A servo motor hangs from this piece, which also locates its shaft. Z runs rearward from the mounting face; sizes in mm.

- Machine side: pilot 40 j6, 2.5 high; M5 bolts on a 63 circle. Nothing else may stand proud of the face.
- Ball bearing: 28 outside, 8 wide, Z 7 to 15. It carries 248 N radially and 90 N rearward, and must be held both ways without its outer ring creeping.
- Shaft: 15 across behind the bearing.
- Room for an optional shaft seal: 28.3 across, Z −2.5 to 2.
- Motor body: starts at Z 9, bore 47, M3 threads at (±13.5, 23.4) and (±23.4, −13.5); the joint keeps dust out.
- Limits: 62 square; nothing behind Z 22.
- Pilot run-out to the shaft at most 0.08.

Yearly number: 20,000.

Pilot, bearing seat and body spigot have to share one axis, while the rest can stay rough. I die cast the piece in A380 and turn the pilot, face and seat in one chucking.

The plate is 55 mm square and 9 mm thick, with 5.8 mm bolt holes. The M3 heads sink into counterbores 4 mm deep, so a 3 mm head lies 1 mm under the face.

The seat is bored to 28.007 mm. A shoulder at Z 15, with a 24 mm hole that clears the shaft, takes the rearward thrust. A circlip groove at Z 5.8 holds the ring the other way, and an O-ring groove in the seat stops creep. The 28.3 mm seal recess in front also lets the bearing in.

An annular pocket parts the bearing hub from the spigot and keeps the casting's walls even; it leaves 4.5 mm behind the mounting face. The spigot is 46.96 mm, which gives 0.04 mm of play in the body, and carries an O-ring groove.

The part in build123d (millimetres):

```python
"""Front flange."""

from math import cos, radians, sin, tan
from build123d import *

CLEARANCE = {2: 2.2, 2.5: 2.7, 3: 3.4, 4: 4.5}
BODY_GLAND_W = 1.4
BODY_GLAND_DEPTH = 0.8
LEAD_IN = 0.4
SPIGOT_PLAY = 0.04
STOCK = 0.5  # on cast faces that are machined
CAST_R = 0.6  # in cast corners
FRAME = 55
HOUSING_FRONT = 9
FRONT_BORE = 47
FRONT_SCREWS = [(13.5, 23.4), (-13.5, 23.4), (-23.4, -13.5), (23.4, -13.5)]
FLANGE_R, FLANGE_DRAFT = 5, 1.5
BOLT_CIRCLE, BOLT_HOLE, BOLT_CORE = 63, 5.8, 5.2
PILOT_D = 40
PILOT_H = 2.5
COUNTERBORE_D, COUNTERBORE_DEPTH = 6, 4
SEAL_RECESS_D, SEAL_RECESS_END = 28.3, 2
FRONT_BEARING, FRONT_BEARING_AT = (12, 17.1, 28, 8), 7  # 6001: bore, inner ring, outside, width
FRONT_BEARING_END = FRONT_BEARING_AT + FRONT_BEARING[3]
CIRCLIP_GROOVE_D, CIRCLIP_GROOVE_W, CIRCLIP_T = 29.4, 1.3, 1.2  # DIN 472, 28
CIRCLIP_AT = FRONT_BEARING_AT - CIRCLIP_T
FLANGE_HUB_D, FLANGE_HUB_END, FLANGE_HOLE = 33, 17, 24
FLANGE_POCKET_D, FLANGE_POCKET_FLOOR = 41.6, 4.5
FLANGE_SPIGOT_END, FLANGE_GLAND_AT = 14, 10.6
FRONT_SEAT_D = FRONT_BEARING[2] + 0.007  # H6
CREEP_GLAND_DEPTH = 0.85  # a greased O-ring in the seat, squeezed 15%, keeps the outer ring from creeping
FRONT_CREEP_AT = FRONT_BEARING_AT + FRONT_BEARING[3] / 2


def polar(r, angle):
    return r * cos(radians(angle)), r * sin(radians(angle))


def lean(depth, angle):
    return depth * tan(radians(angle))


def turned(*points):
    """A solid of revolution about Z through (radius, z) corners."""
    with BuildPart() as part:
        with BuildSketch(Plane.XZ):
            Polygon(*points, align=None)
        revolve(axis=Axis.Z)
    return part.part


def ring(bore, d, z0, z1):
    return turned((bore / 2, z0), (d / 2, z0), (d / 2, z1), (bore / 2, z1))


def drafted(d, z0, z1, angle):
    """A round boss or core that is d across at z0 and narrows toward z1."""
    return turned((0, z0), (d / 2, z0), (d / 2 - lean(abs(z1 - z0), angle), z1), (0, z1))


def circles_at(part, z):
    """The round edges that lie at z, smallest first."""
    return part.edges().filter_by(GeomType.CIRCLE).filter_by_position(Axis.Z, z - 0.01, z + 0.01).sort_by(SortBy.RADIUS)


def facing(z, way):
    """Places a hole or screw in a face at z that looks along +Z (way 1) or -Z (way -1)."""
    return Location((0, 0, z), (0, 0 if way > 0 else 180, 0))


def pattern(points, z, way):
    return [Pos(x, y) * facing(z, way) for x, y in points]


BOLTS = [polar(BOLT_CIRCLE / 2, 45 + 90 * k) for k in range(4)]


def creep_gland(seat, z):
    return ring(0, seat + 2 * CREEP_GLAND_DEPTH, z - BODY_GLAND_W / 2, z + BODY_GLAND_W / 2)


def flange_casting():
    face, back, hub_end = -STOCK, HOUSING_FRONT + STOCK, FLANGE_HUB_END
    hub, pocket, spigot, bore = FLANGE_HUB_D / 2, FLANGE_POCKET_D / 2, FRONT_BORE / 2 + STOCK, FRONT_BEARING[2] / 2 - 0.2
    with BuildPart() as part:
        with BuildSketch(Plane.XY.offset(face)):
            RectangleRounded(FRAME, FRAME, FLANGE_R)
        extrude(amount=back - face, taper=FLANGE_DRAFT)
        add(drafted(PILOT_D + 2 * STOCK, face, face - PILOT_H, 3))
        add(drafted(2 * spigot, back, FLANGE_SPIGOT_END, 2.5))
        add(drafted(2 * pocket, FLANGE_SPIGOT_END, FLANGE_POCKET_FLOOR, 3), mode=Mode.SUBTRACT)
        add(drafted(2 * hub, hub_end, FLANGE_POCKET_FLOOR, -2.7))
        fillet(circles_at(part, FLANGE_POCKET_FLOOR), 1)
        fillet([circles_at(part, z)[-1] for z in (face, back)], CAST_R)
        add(drafted(2 * bore, face - PILOT_H, FRONT_BEARING_END - STOCK, 2), mode=Mode.SUBTRACT)
        add(drafted(FLANGE_HOLE - 2 * STOCK, FRONT_BEARING_END - STOCK, hub_end, 3), mode=Mode.SUBTRACT)
        with Locations(BOLTS):
            add(drafted(BOLT_CORE, back, face, 3), mode=Mode.SUBTRACT)
        with Locations([(x, -y) for x, y in FRONT_SCREWS]):  # cored from the back at the mirrored places, which have no screw
            add(drafted(4, back, 2.5, 4), mode=Mode.SUBTRACT)
        with Locations(FRONT_SCREWS):
            add(drafted(COUNTERBORE_D - STOCK, face, COUNTERBORE_DEPTH - STOCK, 5), mode=Mode.SUBTRACT)
    return part.part


pilot, recess, seat, spigot = PILOT_D / 2, SEAL_RECESS_D / 2, FRONT_SEAT_D / 2, (FRONT_BORE - SPIGOT_PLAY) / 2
with BuildPart() as part:
    add(flange_casting())
    add(turned((FRAME, 0), (pilot, 0), (pilot, LEAD_IN - PILOT_H), (pilot - LEAD_IN, -PILOT_H), (recess + 0.2, -PILOT_H),
               (recess, 0.2 - PILOT_H), (recess, SEAL_RECESS_END), (seat, SEAL_RECESS_END + LEAD_IN), (seat, FRONT_BEARING_END),
               (FLANGE_HOLE / 2, FRONT_BEARING_END), (FLANGE_HOLE / 2, FLANGE_HUB_END + 1), (spigot - LEAD_IN, FLANGE_HUB_END + 1),
               (spigot - LEAD_IN, FLANGE_SPIGOT_END), (spigot, FLANGE_SPIGOT_END - LEAD_IN), (spigot, HOUSING_FRONT),
               (FRAME, HOUSING_FRONT)), mode=Mode.INTERSECT)
    add(ring(0, CIRCLIP_GROOVE_D, CIRCLIP_AT, CIRCLIP_AT + CIRCLIP_GROOVE_W), mode=Mode.SUBTRACT)
    add(creep_gland(FRONT_BEARING[2], FRONT_CREEP_AT), mode=Mode.SUBTRACT)
    add(ring(FRONT_BORE - 2 * BODY_GLAND_DEPTH, FRAME, FLANGE_GLAND_AT, FLANGE_GLAND_AT + BODY_GLAND_W), mode=Mode.SUBTRACT)
    with Locations(BOLTS):
        Hole(BOLT_HOLE / 2)
    with Locations(pattern(FRONT_SCREWS, 0, -1)):
        CounterBoreHole(CLEARANCE[3] / 2, COUNTERBORE_D / 2, COUNTERBORE_DEPTH)

result = part.part
```
